- Lengthwise rail at the foot of a shelf rack's side. It ties the posts and passes their load on, whether the rack is carried or parked.
- Datum: its rear end. It fits between two 40 mm slotted posts, 770 mm apart.
- Parked, it stands on three 40 mm wide struts centred at 210, 360 and 510 mm. The front post then hangs on its far end with up to 1 kN.
- Carried, it rests on three cross members that meet its inner flank at 55, 395 and 735 mm. Each has an M8 thread in its end.
- Wire mesh (4 mm) stands in its top, 10 to 13 mm deep.
- Each cross member must be tightened with a hexagon key from outside.
- 400 a year, indoor use.

When parked, the rail overhangs its last strut by 770 − 530 = 240 mm, with the front post on the end. 1 kN there makes 240 N m, or 56 MPa in a 40 × 40 mm profile of 4.3 cm³. 6063-T6 takes that with ease, and the section lines up with posts and struts.

The slot in the inner flank holds the heads of the cross members' end screws. Three 6.5 mm holes run through the rail at 55, 395 and 735 mm, so a key from outside reaches each head. None lies at the last strut's face, where the bending is greatest.

The upper slot holds the mesh with no clips. Both ends are tapped M8, 20 mm deep, for screws whose heads lie in the posts' slots. It is sawn to 770 mm, drilled and tapped.

CAD program (build123d, mm):

```python
"""Bottom rail."""

from functools import cache
from build123d import *

PROFILE = 40
SLOT_W, LIP_T, CORE_HOLE = 8.2, 2.5, 6.8
CORE_TAP_L, KEY_HOLE = 20, 6.5
SLOT_DEPTH = 13
BAR_SLOT_W, BAR_SLOT_DEPTH = 6.2, 5.5
RACK_D = 850
RACK_Y = -10
SIDE_RAIL_L = RACK_D - 2 * PROFILE
BEARER_PITCH = 340
BEARER_YS = [k * BEARER_PITCH - RACK_Y for k in (-1, 0, 1)]  # the three cross members, measured from the rail's middle
X, Y, Z = Vector(1, 0, 0), Vector(0, 1, 0), Vector(0, 0, 1)


def aim(point, axis=Z, x_dir=None):
    """The place at point whose z points along axis."""
    return Location(Plane(point, x_dir or (Y if abs(Vector(axis).X) > 0.99 else X - Vector(axis) * Vector(axis).X), axis))


def holes(places, diameter, depth):
    with Locations(*places):
        Cylinder(diameter / 2, 2 * depth, mode=Mode.SUBTRACT)


def mirrored(points):
    """A whole outline from its right half."""
    return [*points, *[(-x, y) for x, y in reversed(points)]]


@cache
def profile(size=PROFILE):
    """The section of a slotted aluminium profile: 40 x 40 with slot 8, or 20 x 20 with slot 6."""
    half = size / 2
    if size == PROFILE:
        slot = [(SLOT_W / 2, half + 1), (SLOT_W / 2, half - LIP_T), (11, half - LIP_T), (11, 12.5), (5.5, half - SLOT_DEPTH)]
    else:
        slot = [(BAR_SLOT_W / 2, half + 1), (BAR_SLOT_W / 2, half - 1.6), (5.6, half - 1.6), (5.6, 7.3), (3, half - BAR_SLOT_DEPTH)]
    with BuildSketch() as section:
        RectangleRounded(size, size, size / 16)
        with PolarLocations(0, 4):
            Polygon(*mirrored(slot), align=None, mode=Mode.SUBTRACT)
        Circle((CORE_HOLE if size == PROFILE else 5) / 2, mode=Mode.SUBTRACT)
        if size == PROFILE:
            with GridLocations(31, 31, 2, 2):
                Rectangle(5.4, 5.4, mode=Mode.SUBTRACT)
    return section.sketch


def rack_member(length, tapped=(), key_holes_x=(), key_holes_y=(), size=PROFILE):
    """A length of profile along z. tapped: the ends (0, 1) whose core takes a screw; a hexagon key reaches the screws in its slots through the key holes."""
    with BuildPart() as member:
        extrude(profile(size), length, dir=Z)
        for end in tapped:
            holes([aim((0, 0, end * length))], 8 if size == PROFILE else 6, CORE_TAP_L)
        for axis, heights in ((X, key_holes_x), (Y, key_holes_y)):
            if heights:
                holes([aim((0, 0, z), axis) for z in heights], KEY_HOLE, size)
    return member.part


BOTTOM_RAIL = (SIDE_RAIL_L, [0, 1], [SIDE_RAIL_L / 2 + y for y in BEARER_YS])

result = rack_member(*BOTTOM_RAIL)
```
